- Carries one motor of a quadcopter. Four per frame, 2,000 a year; one cheap spare must fit all four corners, two of which are mirror images.
- Datum: frame centre, x outward along the arm, y across.
- Neighbouring arms meet it on planes through the centre, at −42° and +48° to x.
- Clamped between two plates with lobes 11 mm wide that end at x = 41.5, by M3 screws from either face at x = 8.5 and 37.
- Board screws pass through at (21.5, 1.1), M3, and (14.1, 0.7), M2.
- Motor axis at x = 115: four M3 screws on circles of 16 to 19 mm, at 45° to the arm; 6 mm clearance for the shaft clip.
- Thrust 15 N upward; the motor seat should rise 0.5 mm at most.
- Crashes, grass, damp.

Mirrored corners and a single spare mean the arm must work either way up. Both faces therefore get the same 0.8 mm bevel and the same screw lead-ins. It is routed from 5 mm carbon-epoxy sheet, 3K T700 with plies at 0/90 and 0 along the arm, of at least 55 GPa and 600 MPa in bending.

The root is a wedge, 0.025 mm short of each shared plane, so neighbours close up without fouling. Width is 11 mm in the clamp, 10 at the neck and about 21 at the widest part of the motor pad. Four radial slots 3.1 mm wide take every screw circle from 16 to 19 mm. The tip runs 20.5 mm past the motor axis and has a small window.

At the outer screw hole the section modulus is about 29.5 mm³, so thrust gives 15 × 78 / 29.5 = 40 MPa. Against 600 MPa, strength is ample for that; stiffness decides. With a mean second moment of area of about 105 mm⁴, the seat rises 15 × 78³ / (3 × 55,000 × 105) = 0.41 mm, so the 0.5 mm target is met. In phenolic laminate, at 7.9 GPa, it would rise about 2.9 mm, and an arm in that material should not fly.

The part in FreeCAD (millimetres):

```python
"""Arm."""

from math import cos, radians, sin, tan
import FreeCAD as App
import Part
from FreeCAD import Vector

ARM_T = 5
MOTOR_R = 230 / 2
ARM_ANGLE = 42  # from the cross axis: motors 171 apart across, 154 along
CLAMP_RADII = (8.5, 37)  # the two screws of each arm
STACK_M3, STACK_M2 = 30.5, 20  # the two standard square patterns of FPV boards
M3_HOLE, M2_HOLE = 3.2, 2.2
LEAD_IN = 0.3  # chamfer of the clamp screws' holes, on both faces
ARM_ROOT_W, ARM_NECK_W, ARM_BEVEL = 11, 10, 0.8
ROOT_PLAY, ROOT_R = 0.025, 1.5  # both flanks of the wedge root stand this far off the planes that they share with the two neighbours
ARM_SIDE = [
    (42, ARM_ROOT_W / 2, 0), (98.5, ARM_NECK_W / 2, 16),
    (MOTOR_R - 7, 10.6, 3), (MOTOR_R, 9, 20), (MOTOR_R + 7.5, 10.6, 3), (MOTOR_R + 20.5, 3.2, 5),
]
MOTOR_RELIEF_D = 6
MOTOR_CIRCLES, MOTOR_SLOT_W = (16, 19), 3.1  # M3 motor bases "16 x 16" and "16 x 19" of the 22 and 23 classes
TIP_WINDOW = [(MOTOR_R + 10.5, 3.4, 1.2), (MOTOR_R + 16.5, 0, 1.2)]


def on_arm(along, across=0, angle=ARM_ANGLE):
    """A place given along and across an arm, as (x, y) of the frame."""
    a = radians(angle)
    return along * cos(a) - across * sin(a), along * sin(a) + across * cos(a)


def in_arm(x, y):
    """A place of the frame, as (along, across) of the rear left arm."""
    return on_arm(x, y, -ARM_ANGLE)


def flip_y(corners):
    return [(x, -y, r) for x, y, r in reversed(corners)]


def rounded(corners):
    """A polygon with each corner rounded to its own radius."""
    points = [Vector(x, y, 0) for x, y, _ in corners]
    bends = []  # start, middle and end of each corner's arc
    for i, (_, _, radius) in enumerate(corners):
        p = points[i]
        if radius:
            back = (points[i - 1] - p).normalize()
            ahead = (points[(i + 1) % len(points)] - p).normalize()
            half = back.getAngle(ahead) / 2
            reach = radius / tan(half)
            middle = p + (back + ahead).normalize() * (radius / sin(half) - radius)
            bends.append((p + back * reach, middle, p + ahead * reach))
        else:
            bends.append((p, p, p))
    edges = []
    for i, (start, middle, end) in enumerate(bends):
        edges.append(Part.LineSegment(bends[i - 1][2], start).toShape())
        if corners[i][2]:
            edges.append(Part.Arc(start, middle, end).toShape())
    return Part.Face(Part.Wire(edges))


ARM_STACK_M3, ARM_STACK_M2 = (in_arm(side / 2, side / 2) for side in (STACK_M3, STACK_M2))


def arm_outline():
    """One flank of the root lies along the frame's cross axis and the other along its length, so the four roots close on each other all round."""
    a, half = radians(ARM_ANGLE), ARM_ROOT_W / 2
    root = [((ROOT_PLAY + half * cos(a)) / sin(a), -half), in_arm(ROOT_PLAY, ROOT_PLAY), ((ROOT_PLAY + half * sin(a)) / cos(a), half)]
    return rounded([(*corner, ROOT_R) for corner in root] + ARM_SIDE + flip_y(ARM_SIDE))


def arm_openings():
    inner, outer = MOTOR_CIRCLES
    near, far, r = inner / 2, outer / 2, MOTOR_SLOT_W / 2
    slot = Part.Face(Part.Wire([
        Part.LineSegment(Vector(near, -r, 0), Vector(far, -r, 0)).toShape(),
        Part.Arc(Vector(far, -r, 0), Vector(far + r, 0, 0), Vector(far, r, 0)).toShape(),
        Part.LineSegment(Vector(far, r, 0), Vector(near, r, 0)).toShape(),
        Part.Arc(Vector(near, r, 0), Vector(near - r, 0, 0), Vector(near, -r, 0)).toShape(),
    ])).extrude(Vector(0, 0, ARM_T))
    openings = [Part.makeCylinder(MOTOR_RELIEF_D / 2, ARM_T, Vector(MOTOR_R, 0, 0))]
    for angle in (45, 135, 225, 315):
        openings.append(slot.rotated(Vector(0, 0, 0), Vector(0, 0, 1), angle).translated(Vector(MOTOR_R, 0, 0)))
    openings.append(rounded(TIP_WINDOW + flip_y(TIP_WINDOW[:1])).extrude(Vector(0, 0, ARM_T)))
    return openings


arm = arm_outline().extrude(Vector(0, 0, ARM_T))
arm = arm.makeChamfer(ARM_BEVEL, [e for e in arm.Edges if e.BoundBox.ZLength < ARM_T / 2])
arm = arm.cut(arm_openings())

holes = []
for r in CLAMP_RADII:
    holes.append(Part.makeCylinder(M3_HOLE / 2, ARM_T, Vector(r, 0, 0)))
    for z, direction in ((ARM_T, -1), (0, 1)):
        holes.append(Part.makeCone(M3_HOLE / 2 + LEAD_IN, M3_HOLE / 2, LEAD_IN, Vector(r, 0, z), Vector(0, 0, direction)))
holes.append(Part.makeCylinder(M3_HOLE / 2, ARM_T, Vector(*ARM_STACK_M3, 0)))
holes.append(Part.makeCylinder(M2_HOLE / 2, ARM_T, Vector(*ARM_STACK_M2, 0)))
arm = arm.cut(holes)

result = arm
Part.show(result)
```
